This is the outer wall of a tracked carrier's side frame; 400 are needed a year. Measured from the bogie pivot (x, rearward) and the ground (z), it joins two 50 mm square cross tubes at x -418 and 285, z 192 to 242, and holds 28 mm axle bosses at (-450, 115), (0, 166) and (450, 115). At (587, 292) a 25 mm shaft passes through, and a bearing with M8 screws on a 70 mm square hangs on the inner face; the screws' heads, 13 across and 8 high, rest on a 100 mm square doubler behind the plate. Two 20 mm pins at (±150, 115) swing 14.8 degrees about the pivot and must stop against the plate. The belt runs round the shaft at a radius of 95 and along the ground at z 42. The pivot carries up to 1.5 kN here, in mud and rain.

The outline has to link three axles, two tubes and a shaft while a bogie swings through it. That is a laser job in 8 mm S235, which also welds well. Notches 50.4 mm wide, open at the top, take the tubes and locate the plate.

An arch with its crown at z 165 lets the pins swing and stops them at 14.8 degrees. A lobe hangs into it to z 143, so that metal surrounds the pivot's boss. Above the arch 77 mm of depth remains. With 1.5 kN at the pivot between the tubes the moment is at most 254 N m, which gives 254,000 / (8 × 77² / 6) = 32 MPa.

The ear round the shaft has a radius of 78: 17 mm inside the belt, yet large enough to leave a weld land round the doubler. Its four screw holes are 14 mm, so the heads sink flush into the plate's thickness. The boss holes are 28.3 mm, which lets the bosses slide to their gauge before welding.

CAD program (CadQuery, mm):

```python
"""Outer plate, drawn lying flat: X runs rearward from the bogie pivot, Y is the height z above the ground, and Z = 0 is the middle of the thickness."""

import math
import cadquery as cq

HEIGHT = 429
CLEARANCE = 192
TRACK_T = 42                                  # lug tip to the path of the wheels
WHEEL_D = 146
WHEEL_X = 450
PIVOT_Z = 166
WHEEL_Z = TRACK_T + WHEEL_D / 2
SPROCKET_X, ROOT_D = 587, 190
SPROCKET_Z = HEIGHT - TRACK_T - ROOT_D / 2
PLATE_T = 8
TUBE = 50
TUBE_X = (-418, 285)
TOP = CLEARANCE + TUBE
NOSE_X = -494
SKIRT_Z = 87
SKIRT_R = 32
ARCH_Z, ARCH_TOP, ARCH_FOOT, ARCH_R = 165, 247, 318, 15
LOBE_Z, LOBE_TOP, LOBE_FOOT = 143, 72, 37
OUTER_EAR = (78, 348)                         # radius, x of its foot
SPACER_D = 28
BOSS_HOLE = SPACER_D + 0.3
FLANGE_PITCH = 70
SHAFT_HOLE = 27
FLANGE_SINK = 14                              # the ear's four holes are opened up to sink the heads


def tangent(a, b):
    """Direction, clockwise from straight up, of the outward normal of the line that touches circles a and b (x, z, radius)."""
    dx, dz = b[0] - a[0], b[1] - a[1]
    return math.degrees(-math.atan2(dz, dx) + math.asin((a[2] - b[2]) / math.hypot(dx, dz))) % 360


def on_circle(circle, angle):
    x, z, r = circle
    return x + r * math.sin(math.radians(angle)), z + r * math.cos(math.radians(angle))


def side_plate(ear):
    """A side plate seen from outside: notches for the cross tubes, the bogie's arch, and the ear round the sprocket."""
    radius, foot = ear
    head, heel = (SPROCKET_X, SPROCKET_Z, radius), (WHEEL_X + 28, SKIRT_Z + SKIRT_R, SKIRT_R)
    rise, fall = tangent((foot, TOP, 0), head), tangent(head, heel)
    arch = [(ARCH_FOOT, SKIRT_Z), (ARCH_TOP, ARCH_Z), (LOBE_TOP, ARCH_Z), (LOBE_FOOT, LOBE_Z)]
    notches = (
        cq.Workplane("XY")
        .pushPoints([(x, TOP - TUBE / 2) for x in TUBE_X])
        .rect(TUBE + 0.4, TUBE)
        .extrude(PLATE_T, both=True)
    )
    return (
        cq.Workplane("XY")
        .polyline([(NOSE_X, TOP), (NOSE_X, SKIRT_Z), *[(-x, z) for x, z in arch], *arch[::-1], on_circle(heel, 180)])
        .threePointArc(on_circle(heel, (180 + fall) / 2), on_circle(heel, fall))
        .lineTo(*on_circle(head, fall))
        .threePointArc(on_circle(head, (fall + rise - 360) / 2), on_circle(head, rise))
        .lineTo(foot, TOP)
        .close()
        .extrude(PLATE_T / 2, both=True)
        .edges(cq.selectors.NearestToPointSelector((NOSE_X, SKIRT_Z, 0)))
        .fillet(SKIRT_R)
        .edges(cq.selectors.BoxSelector((-ARCH_FOOT - 1, SKIRT_Z - 1, -1), (ARCH_FOOT + 1, ARCH_Z + 1, 1)))
        .fillet(ARCH_R)
        .cut(notches)
    )


PIN_HOLES = [(-WHEEL_X, WHEEL_Z), (0, PIVOT_Z), (WHEEL_X, WHEEL_Z)]

result = (
    side_plate(OUTER_EAR)
    .faces(">Z")
    .workplane(origin=(0, 0, 0))
    .pushPoints(PIN_HOLES)
    .hole(BOSS_HOLE)
    .pushPoints([(SPROCKET_X, SPROCKET_Z)])
    .hole(SHAFT_HOLE)
    .center(SPROCKET_X, SPROCKET_Z)
    .rarray(FLANGE_PITCH, FLANGE_PITCH, 2, 2)
    .hole(FLANGE_SINK)
)
```
